- Lifts one corner of a 34 g toy quadcopter, turning anticlockwise seen from above.
- Datum: top face of the motor, heights in mm.
- Motor shaft: 0.8 diameter, plain, ending at +4.5. The motor gives 0.58 mN m at 32,000 rpm; about 13.8 g of thrust is wanted there.
- The pod's lid and two guard spokes below have their tops at +1.0. The guard's band is 25.4 from the axis, and the balls at its ends reach in to 24.2.
- In flight the craft's flank lies beside the rotor: 19.9 from the axis at +1.3, sloping away to 22.6 at +4.2.
- When the craft is folded, its flank lies 4.2 from this axis, and a second propeller's axis lies 6.5 further out and 9.6 along. The propellers stay on.
- It is pushed on by hand, and must survive touching furniture.
- 400,000 a year.

The folded craft decides the number of blades: with the flank only 4.2 mm from the axis, just a straight pair can lie along it. The widest chord, 7.5 mm at 23° of pitch, measures 6.9 mm across, or 3.5 each side.

A diameter of 40 mm leaves 5.4 mm to the guard's band and 4.2 mm to the balls at its ends. The craft's sloping flank is nearer still, about 1.5 mm from the tip, so the blades can't grow to fill the guard. The pitch falls from 33° near the hub to 17° at the tip, since the tip moves faster. The lowest edge stays 0.7 mm above the spokes.

Polypropylene bends on a knock instead of breaking, and injection moulding gives the twisted blades directly. A round collar thickens each blade's root.

The hub is 3.3 mm across. Three flats in its bore, set to 0.75 mm, grip the plain 0.8 mm shaft. The bore is blind, so the shaft bottoms at +4.5 and holds the hub 0.6 mm above the lid.

CAD program (FreeCAD, mm):

```python
"""Propeller CCW. z is up, and the motor's top face, the brief's datum, lies at z = 22.5."""

import FreeCAD as App
import Part
from FreeCAD import Vector
from math import cos, radians, sin, tan

WALL = 1  # thickness of the pod's lid, which lies on the motor
DRAFT = 0.6
EDGE_R = 0.3
POD_TOP = 23.5
PROP_R, PROP_HUB_R, PROP_BOTTOM, PROP_TOP, PROP_WELL = 20, 1.65, 24.1, 29.6, (0.75, 1.6)  # the hub ends high enough for its gate's vestige to clear the pod's lid
PROP_BORE, PROP_GRIP = 0.86, 0.75  # three flats grip the 0.8 mm motor shaft
BLADE_LAND, BLADE_CAMBER = 0.4, 0.06
COLLAR_D, COLLAR_END, COLLAR_Z = 2.1, 2.3, 26.5  # a collar round each blade's root
BLADE_ROWS = [(0.8, 2.3, 36, 26.6, 1.5), (3, 3.7, 33, 26.4, 1), (5.5, 5.6, 29, 26.2, 0.9), (8, 6.9, 26, 26.1, 0.9), (11, 7.5, 23, 26.1, 0.9),
              (14, 7, 21, 26.2, 0.9), (16.5, 5.9, 19, 26.3, 0.9), (18.3, 4.4, 18, 26.4, 0.8), (19.4, 2.8, 17, 26.5, 0.7), (PROP_R, 1.2, 17, 26.6, 0.6)]
SHAFT_OUT = 4.5
MOTOR_Z = POD_TOP - WALL


def polar(radius, angle, about=(0, 0)):
    return about[0] + radius * cos(radians(angle)), about[1] + radius * sin(radians(angle))


def blade_edges(chord, pitch, height):
    """Trailing edge, crown and leading edge of the camber line, as (y, z), on the blade that points to +x."""
    rise = BLADE_CAMBER * chord
    middle = polar(-rise / 2, pitch + 90, (0, height))
    return polar(-chord / 2, pitch, middle), polar(rise, pitch + 90, middle), polar(chord / 2, pitch, middle)


def blade():
    sections = []
    for radius, chord, pitch, height, thickness in BLADE_ROWS:
        trail, crown, lead = [Vector(radius, y, z) for y, z in blade_edges(chord, pitch, height)]
        land, half = Vector(0, 0, BLADE_LAND / 2), Vector(0, 0, thickness / 2 / cos(radians(pitch)))
        sections.append(Part.Wire([
            Part.Arc(trail + land, crown + half, lead + land).toShape(),
            Part.LineSegment(lead + land, lead - land).toShape(),
            Part.Arc(lead - land, crown - half, trail - land).toShape(),
            Part.LineSegment(trail - land, trail + land).toShape(),
        ]))
    return Part.makeLoft(sections, True, False, False, 8)


def make_propeller_ccw():
    collars = Part.makeCylinder(COLLAR_D / 2, 2 * COLLAR_END, Vector(-COLLAR_END, 0, COLLAR_Z), Vector(1, 0, 0))
    collars = collars.makeFillet(EDGE_R, [e for e in collars.Edges if isinstance(e.Curve, Part.Circle)])

    dome = PROP_TOP - PROP_HUB_R
    hub = Part.makeCylinder(PROP_HUB_R, dome - PROP_BOTTOM, Vector(0, 0, PROP_BOTTOM))
    hub = hub.fuse(Part.makeSphere(PROP_HUB_R, Vector(0, 0, dome), Vector(0, 0, 1), 0, 90, 360))
    first = blade()
    second = first.rotated(Vector(0, 0, 0), Vector(0, 0, 1), 180)
    propeller = hub.multiFuse([first, second, collars]).removeSplitter()

    depth = MOTOR_Z + SHAFT_OUT - PROP_BOTTOM  # the shaft bottoms, and keeps the hub off the pod
    corners = [Vector(*polar(PROP_GRIP / 2 / cos(radians(60)), angle), PROP_BOTTOM) for angle in (0, 120, 240)]
    flats = Part.Face(Part.makePolygon(corners + corners[:1])).extrude(Vector(0, 0, depth))
    bore = Part.makeCylinder(PROP_BORE / 2, depth, Vector(0, 0, PROP_BOTTOM)).common(flats)
    propeller = propeller.cut(bore)

    well_r, well_depth = PROP_WELL[0] / 2, PROP_WELL[1]
    well = Part.makeCone(well_r - well_depth * tan(radians(DRAFT)), well_r, well_depth, Vector(0, 0, PROP_TOP - well_depth))
    propeller = propeller.cut(well)

    lead_in = Part.makeCone(PROP_BORE / 2 + 0.25, PROP_GRIP / 2 - 0.05, 0.35, Vector(0, 0, PROP_BOTTOM))
    return propeller.cut(lead_in).removeSplitter()


result = make_propeller_ccw()
Part.show(result)
```
